Every supply of a robot arm enters through the back of its base, where this part closes a window 202 mm wide, from 42 to 170 mm above the floor, in a flat iron face 256 mm wide that runs from 23 to 196 mm above the floor, over a foot that stands out 21 mm. Measured from the centre plane (left positive) and the floor, it carries:
a heavy-duty connector at (20, 132), needing a 110 x 36 mm opening and four M4 at ±65, ±16; a battery holder 58 mm square at (60, 74), with M4 at ±37, 0 and at (−37, 22) and (37, −22) from its centre; an M14 air union at (−76, 132); a circuit board on four M3, 70 x 40 mm apart, round (−54, 76); an M5 earth at (−76, 160); and a cable bracket on two M5 at (−4, 79) and (12, 79). Two cabinet cables, 23 and 16 mm thick, pull on the connector; 3,000 a year.

This is a flat plate full of holes, so it is laser-cut from S235. The 15 holes for threads, 2.5 to 4.2 mm wide, are too narrow to laser cleanly through 6 mm, so they are drilled and tapped in a jig. The plate is then tumbled and powder-coated, with the threads plugged and the places for earth and board masked. The seats under the heads of the six panel screws are masked too, because the iron base gets its earth through them.

I choose 6 mm for the threads. Connector, battery holder, board, earth and bracket all screw straight into the plate, and an M5 gets 6 / 0.8 = 7.5 turns. Thin sheet would need nuts behind it, where nobody can reach once the panel is on. The thickness also takes the pull of the cables.

The outline is 240 x 166 mm with 6 mm corners, which covers the window by 16 mm or more all round and stays inside the iron face. Six M6 screws hold it, three down each side at ±109 mm, just outside the window.

The battery opening is 59 mm square, 0.5 mm clear on each side, and the union's hole is 14.4 mm. All the equipment can be fitted on the bench, and the panel then goes on as one unit.

The model, in FreeCAD:

```python
"""Connector panel."""

import FreeCAD as App
import Part
from FreeCAD import Vector


def grid(us, vs):
    return [(u, v) for u in us for v in vs]


CLEAR = {3: 3.4, 4: 4.5, 5: 5.5, 6: 6.6, 8: 9, 10: 11, 12: 13.5, 16: 18}
BASE_BACK = -150
PANEL, PANEL_THICK = (-120, 120, 26, 192, 6), 6
PANEL_SCREWS = grid((-109, 109), (38, 109, 180))
INLET_AT, INLET = (20, 132), (110, 36)  # heavy-duty connector, size 24 B
INLET_SCREWS = grid((INLET_AT[0] - 65, INLET_AT[0] + 65), (INLET_AT[1] - 16, INLET_AT[1] + 16))
BATTERY_AT, BATTERY = (60, 74), 58
BATTERY_SCREWS = grid((BATTERY_AT[0] - 37, BATTERY_AT[0] + 37), (BATTERY_AT[1],))
HOLDER_SCREWS = [(-37, -22), (37, 22)]  # under the lid
AIR_INLET_AT = (-76, 132)
BOARD_HOLES = grid((-35, 35), (-20, 20))
BOARD_AT = (-54, 76)
CABLE_STAY_AT = (4, 48)
TIE_BRACKET_HOLES = grid((-31,), (-8, 8))
EARTH_AT = (-76, 160)

PANEL_FACE = BASE_BACK - PANEL_THICK


def pad(u0, u1, v0, v1, r, start, end):
    """A block along X between two corners in YZ, its four long edges rounded."""
    block = Part.makeBox(end - start, u1 - u0, v1 - v0, Vector(start, u0, v0))
    return block.makeFillet(r, [e for e in block.Edges if e.BoundBox.XLength > (end - start) / 2])


def window(at, width, height, r):
    """A rounded opening through the panel, centred on at."""
    u, v = at
    return pad(u - width / 2, u + width / 2, v - height / 2, v + height / 2, r, PANEL_FACE - 1, BASE_BACK + 1)


def holes(places, d):
    """Round holes through the panel."""
    return [Part.makeCylinder(d / 2, PANEL_THICK + 2, Vector(PANEL_FACE - 1, u, v), Vector(1, 0, 0)) for u, v in places]


# connector threads
CONNECTOR_THREADS = INLET_SCREWS + BATTERY_SCREWS + [(BATTERY_AT[0] + u, BATTERY_AT[1] - v) for u, v in HOLDER_SCREWS]
# board threads
BOARD_THREADS = [(BOARD_AT[0] + u, BOARD_AT[1] + v) for u, v in BOARD_HOLES]
# earth and stay threads
EARTH_AND_STAY_THREADS = [EARTH_AT] + [(CABLE_STAY_AT[0] + v, CABLE_STAY_AT[1] - u) for u, v in TIE_BRACKET_HOLES]

panel = pad(*PANEL, PANEL_FACE, BASE_BACK)
cuts = [window(INLET_AT, *INLET, 2), window(BATTERY_AT, BATTERY + 1, BATTERY + 1, 4)]
cuts += holes([AIR_INLET_AT], 2 * 7.2)
cuts += holes(PANEL_SCREWS, CLEAR[6])
cuts += holes(CONNECTOR_THREADS, 4)
cuts += holes(BOARD_THREADS, 3)
cuts += holes(EARTH_AND_STAY_THREADS, 5)

result = panel.cut(cuts)
Part.show(result)
```
